- Closes the rear of a small stepping motor, centres the rear bearing and takes the rotor's rearward thrust.
- Datum: the stator stack's rear face, on the axis; heights run rearwards.
- Stack: bore 30.16 mm, outside 54.65; the shell round it is 56.4. The rotor has 0.08 mm of air gap and ends 2.2 below the datum.
- Bearing: 24 mm outside, from 1.0 to 6.0. A 2.6 mm pressure ring lies on it and needs 0.8 more for scatter.
- An M15 x 1 adjuster pushes on that ring from behind; its lock nut, 18.5 across flats, jams on the rear face.
- Four M3 screws on radius 24.2, at 45 degrees to the cable, end at 13.6.
- A 51 mm circuit board with a 33.4 bore lies at 5 to 6; its posts reach 9.4.
- The 4.6 mm cable leaves sideways at 7.4, through a grommet.
- Thrust 150 N; case up to 110 °C; 10,000 a year.

The bell needs a hollow for the board, a stiff hub and two accurate diameters. At 10,000 a year I die-cast it in A380 and machine only the spigot, the seats and the threads.

The 30.16 mm spigot enters the stack by 1.3 mm. It is turned in the same chucking as the 24 mm bearing bore, because any error between them comes out of the 0.08 mm air gap. The face beside the spigot is cut back 0.25 mm, so the clamp force stays off the pole teeth.

The bearing bore runs to 9.4 mm, which leaves the 0.8 mm over the pressure ring. Behind it, 4.7 mm of M15 thread carries the thrust.

The end wall is 2.4 mm thick. Three arc pockets, 2.2 mm deep, mark the rear face. They lie over the hub; the wall round it is thickened to 4 mm, so 2.2 mm remains between a pocket's corner and the hub's root. The screw bosses are 6.5 mm long and give the M3 screws about 5 mm of full thread. They run into the side wall. The cable notch is open to the rim, so it needs no side core.

The model, in build123d:

```python
"""Rear bell."""

import math
from build123d import *

PILOT_H = 1.6
BODY_D = 56.4
FRONT_BELL_L = 9
REAR_BELL_L = 14
DRAFT_OUT = 1.5
DRAFT_IN = 3
DRAFT_BOSS = 5  # bosses and pins
DRAFT_SHORT = 7  # faces under 3 deep
EDGE_R = 0.5
ROOT_R = 0.8
STOCK = 0.4  # on the cast faces that are machined
LEAD_IN = 0.3
RIM_BORE_D = 52.6
REAR_WALL = 2.4
HUB_D = 31  # bearing boss of each bell
SPIGOT_H = 1.3  # enters the stator bore as an H6/h6 fit, over two whole sheets
SPIGOT_RELIEF = 0.25  # its shoulder stays off the pole teeth
POCKET_R_IN = 12.7
POCKET_R_OUT = 15.9
POCKET_DEPTH = 2.2
POCKET_ARC = 60
POCKETS = 3
LAND_H = 0.1  # the rear face stands proud inside the pockets' circle
WEB_D = 35.4  # thicker wall round the hub's root, beside the pockets
WEB_T = 4
TIE_R = 24.2
TIE_D = 3
TIE_SINK_D = 3.9
TIE_BOSS_D = 5.6
TIE_BOSS_L = 6.5
SHEET_T = 0.5
STATOR_SHEETS = 35
YOKE_FLAT = 22.5  # from the axis
ROTOR_D = 30
AIR_GAP = 0.08
BEARING_D = 24
BEARING_W = 5
LIP_T = 2.6  # wall in front of the front bearing
BEARING_SPAN = 26.5
ADJUSTER_D = 15
ADJUSTER_PITCH = 1
RING_T = 2.6
RING_TRAVEL = 0.8  # room over the ring for the scatter of stack and shaft
CABLE_H = 7.4  # above the stator
NOTCH_W = 6.6
STACK_L = STATOR_SHEETS * SHEET_T
STATOR_BORE_D = ROTOR_D + 2 * AIR_GAP
SPIGOT_D = STATOR_BORE_D
Z_STACK = PILOT_H + FRONT_BELL_L
Z_REAR_BELL = Z_STACK + STACK_L
Z_REAR_BEARING = LIP_T + BEARING_SPAN
Z_RING = Z_REAR_BEARING + BEARING_W
REAR_BORE_TOP = Z_RING + RING_T + RING_TRAVEL - Z_REAR_BELL


def lean(height, angle):
    return height * math.tan(math.radians(angle))


def polar(radius, angle):
    return radius * math.cos(math.radians(angle)), radius * math.sin(math.radians(angle))


TIE_POINTS = [polar(TIE_R, 45 + 90 * k) for k in range(4)]


def rounded(points, plane=Plane.XY):
    """A polygon from (x, y) and (x, y, corner radius)."""
    with BuildSketch(plane) as sketch:
        Polygon(*[p[:2] for p in points], align=None)
        for x, y, radius in (p for p in points if len(p) == 3):
            fillet(sketch.vertices().sort_by_distance((x, y, 0))[0], radius)
    return sketch.sketch


def section(points):
    """Half section through the axis, from (radius, height) and (radius, height, corner radius)."""
    return rounded(points, Plane.XZ)


def notch_sketch(width, bottom, draft=DRAFT_IN):
    """The cable's notch seen along the cable: round over its axis and open to the rim."""
    with BuildSketch(Plane.XZ) as sketch:
        x, z = polar(width / 2, draft)
        flare = x + lean(CABLE_H + z - bottom, draft)
        with BuildLine():
            Polyline((-x, CABLE_H + z), (-flare, bottom), (flare, bottom), (x, CABLE_H + z))
            ThreePointArc((x, CABLE_H + z), (0, CABLE_H + width / 2), (-x, CABLE_H + z))
        make_face()
    return sketch.sketch


def rear_bell_casting():
    """As cast, parted at the rim; the face that seats on the stator is z = 0."""
    top, ceiling, web, tip = REAR_BELL_L, REAR_BELL_L - REAR_WALL, REAR_BELL_L - WEB_T, -SPIGOT_H - STOCK
    outer, inner, hub = BODY_D / 2, RIM_BORE_D / 2, HUB_D / 2
    bore, ledge, core = BEARING_D / 2 - STOCK, REAR_BORE_TOP - STOCK, (ADJUSTER_D - ADJUSTER_PITCH) / 2 - STOCK
    floor, slope = top - POCKET_DEPTH, lean(POCKET_DEPTH, DRAFT_SHORT)
    with BuildPart() as casting:
        revolve(section([
            (inner, -STOCK), (outer + lean(STOCK, DRAFT_OUT), -STOCK), (outer - lean(top, DRAFT_OUT), top, EDGE_R),
            (POCKET_R_OUT, top), (POCKET_R_OUT - LAND_H, top + LAND_H), (core - lean(top - ledge, DRAFT_BOSS), top + LAND_H), (core, ledge),
            (bore - lean(ledge - tip, DRAFT_IN), ledge, ROOT_R / 2), (bore, tip), (hub, tip), (hub + lean(web - tip, DRAFT_IN), web, ROOT_R),
            (WEB_D / 2, web, EDGE_R), (WEB_D / 2 + 1, ceiling, ROOT_R), (inner - lean(ceiling + STOCK, DRAFT_IN), ceiling, ROOT_R)]), Axis.Z)
        boss_h = ceiling + 1 - (top - TIE_BOSS_L)
        with BuildSketch(Plane.XY.offset(top - TIE_BOSS_L)):  # screw bosses, run into the wall
            with PolarLocations(0, 4, start_angle=45):
                with Locations((TIE_R, 0)):
                    Circle(TIE_BOSS_D / 2)
                    Rectangle(inner - TIE_R, TIE_BOSS_D, align=(Align.MIN, Align.CENTER))
        extrude(amount=boss_h, taper=-DRAFT_BOSS)
        fillet([e for e in casting.edges(Select.NEW) if e.center().Z > top - TIE_BOSS_L + 0.1], EDGE_R)
        with BuildPart(mode=Mode.PRIVATE) as pocket:
            revolve(section([(POCKET_R_IN - slope, top + POCKET_DEPTH), (POCKET_R_IN + slope, floor, EDGE_R), (POCKET_R_OUT - slope, floor, EDGE_R),
                             (POCKET_R_OUT + slope, top + POCKET_DEPTH)]), Axis.Z, POCKET_ARC)
            for angle, side in ((0, 1), (POCKET_ARC, -1)):  # draft on the two ends
                split(bisect_by=Plane(Rot(0, 0, angle) * Pos(0, 0, top) * Rot(side * (DRAFT_SHORT - 90), 0, 0)), keep=Keep.TOP)
        with PolarLocations(0, POCKETS):
            add(pocket.part, mode=Mode.SUBTRACT)
        extrude(Pos(0, YOKE_FLAT) * notch_sketch(NOTCH_W, -STOCK), amount=outer, dir=(0, 1, 0), mode=Mode.SUBTRACT)
    return casting.part


spigot, bore, thread = SPIGOT_D / 2, BEARING_D / 2, ADJUSTER_D / 2
with BuildPart() as bell:
    add(rear_bell_casting())
    revolve(section([(0, -SPIGOT_H), (spigot - LEAD_IN, -SPIGOT_H), (spigot, LEAD_IN - SPIGOT_H), (spigot, SPIGOT_RELIEF), (WEB_D / 2, SPIGOT_RELIEF),
                     (WEB_D / 2, 0), (BODY_D, 0), (BODY_D, -SPIGOT_H - 1), (0, -SPIGOT_H - 1)]),
            Axis.Z, mode=Mode.SUBTRACT)  # stator seat and spigot
    revolve(section([(0, -SPIGOT_H), (bore + LEAD_IN, -SPIGOT_H), (bore, LEAD_IN - SPIGOT_H), (bore, REAR_BORE_TOP), (thread, REAR_BORE_TOP), (thread, REAR_BELL_L + 1), (0, REAR_BELL_L + 1)]),
            Axis.Z, mode=Mode.SUBTRACT)  # bearing seat and the adjuster's thread
    with Locations([(x, y, REAR_BELL_L) for x, y in TIE_POINTS]):
        CounterSinkHole(TIE_D / 2, TIE_SINK_D / 2, depth=TIE_BOSS_L, counter_sink_angle=90)

result = bell.part
```
